A desk lid of 18 mm plywood needs a back edge that will hold hinges. This piece is that edge, 1,640 mm long, glued to the panel and flush with it above and below. Measure from the hinge line, which lies 0.5 mm behind the piece at the level of its upper face.

Four concealed hinges enter the back edge at mid-thickness, ±295 and ±741 mm from the middle. Their bodies are 12 mm wide, 60 mm long to a depth of 5 mm and 32 mm long to 18.5 mm. Each has two 3.5 x 30 screws, 23 mm either side of its centre. A lid stay bracket also bolts on underneath with one M6 screw, 28 mm from the hinge line and ±774 mm from the middle. Leaning on the open lid loads an outer hinge with about 0.9 kN. The upper face shows. 4,000 a year.

Solid ash with lengthwise grain gives the hinge screws wood to bite across the grain. The section is 45 x 18 mm.

The width comes from what enters both edges. Hinge pilots run 31 mm in from the back, and the seven dowels to the panel run 16 mm in from the front: 47 mm together, so they would meet if they were in line. The dowels therefore sit at 220 mm pitch, at least 52 mm from any hinge screw.

Stepped, round-ended mortises take the hinges with 0.3 mm of play. A hole 8.5 mm across and 14 mm deep at each end takes an M6 insert for the stay bracket, leaving 4 mm below the show face. Mortising is done before gluing, while the piece is still a narrow bar that stands easily on edge. The joint edge is left square for glue.

The part in OpenSCAD (millimetres):

```openscad
// Lipping.

$fn = 96;

LENGTH = 1640;
BOARD = 18;
EASE = 1;
GAP = 1;
TRAY_L = LENGTH - 2 * BOARD;
LIPPING_W = 45;  // the lid's solid back edge holds the hinge screws, and is mortised before it is glued on
DOWEL_D = 8;
LIPPING_DOWEL_Y = [-660 : 220 : 660];
DOWEL_IN_BUTT = 16;
INSERT_HOLE = 8.5;
INSERT_DEPTH = 14;
HINGE_Y = [-741, -295, 295, 741];
HINGE_W = 12;
HINGE_SCREW_Y = 23;
HINGE_STEPS = [[60, 5], [32, 18.5]];  // length and depth of ears and body
MORTISE_PLAY = 0.3;
HINGE_PILOT = 2.5;
HINGE_PILOT_DEPTH = 31;
FITTING_T = 4;
BRACKET_W = 28;
BRACKET_SCREW_X = [28, 87];
SHOULDER_L = 3;
SWIVEL_H = 7.5;
STAY_Y = TRAY_L / 2 - FITTING_T - SWIVEL_H;
EAR_Y = STAY_Y + SHOULDER_L / 2;  // inner face
BRACKET_Y = EAR_Y - FITTING_T - BRACKET_W / 2;
SIDES = [-1, 1];
LID_INSERT_AT = [for (s = SIDES) [BRACKET_SCREW_X[0], s * BRACKET_Y]];
EPS = 0.01;

// A round-ended slot along y; length is over the ends.
module slot(length, width) {
    hull()
        for (s = SIDES)
            translate([0, s * (length - width) / 2])
                circle(d = width);
}

// A hinge's mortise or, without play, its body: round-ended steps below z = 0.
module hinge_block(play = MORTISE_PLAY) {
    for (step = HINGE_STEPS)
        translate([0, 0, -step[1]])
            linear_extrude(step[1] + EPS)
                slot(step[0] + play, HINGE_W + play);
}

// The board, eased along its ends and its hinge side.
module blank() {
    hull() {
        translate([0, -LENGTH / 2, EASE])
            cube([LIPPING_W, LENGTH, BOARD - 2 * EASE]);
        translate([EASE, -LENGTH / 2 + EASE, 0])
            cube([LIPPING_W - EASE, LENGTH - 2 * EASE, BOARD]);
    }
}

module dowel_holes() {
    for (y = LIPPING_DOWEL_Y)
        translate([GAP / 2 + LIPPING_W - DOWEL_IN_BUTT, y, -BOARD / 2])
            rotate([0, 90, 0])
                cylinder(d = DOWEL_D, h = DOWEL_IN_BUTT + EPS);
}

module insert_holes() {
    for (at = LID_INSERT_AT)
        translate([at[0], at[1], -BOARD - EPS])
            cylinder(d = INSERT_HOLE, h = INSERT_DEPTH + EPS);
}

module hinge_pilots() {
    for (y = HINGE_Y, s = SIDES)
        translate([GAP / 2, y + s * HINGE_SCREW_Y, -BOARD / 2])
            rotate([0, 90, 0])
                cylinder(d = HINGE_PILOT, h = HINGE_PILOT_DEPTH);
}

// lying shut with its origin on the hinge line
module lipping() {
    difference() {
        translate([GAP / 2, 0, -BOARD])
            blank();

        dowel_holes();
        insert_holes();

        for (y = HINGE_Y)
            translate([GAP / 2, y, -BOARD / 2])
                rotate([0, -90, 0])
                    hinge_block();

        hinge_pilots();
    }
}

lipping();
```
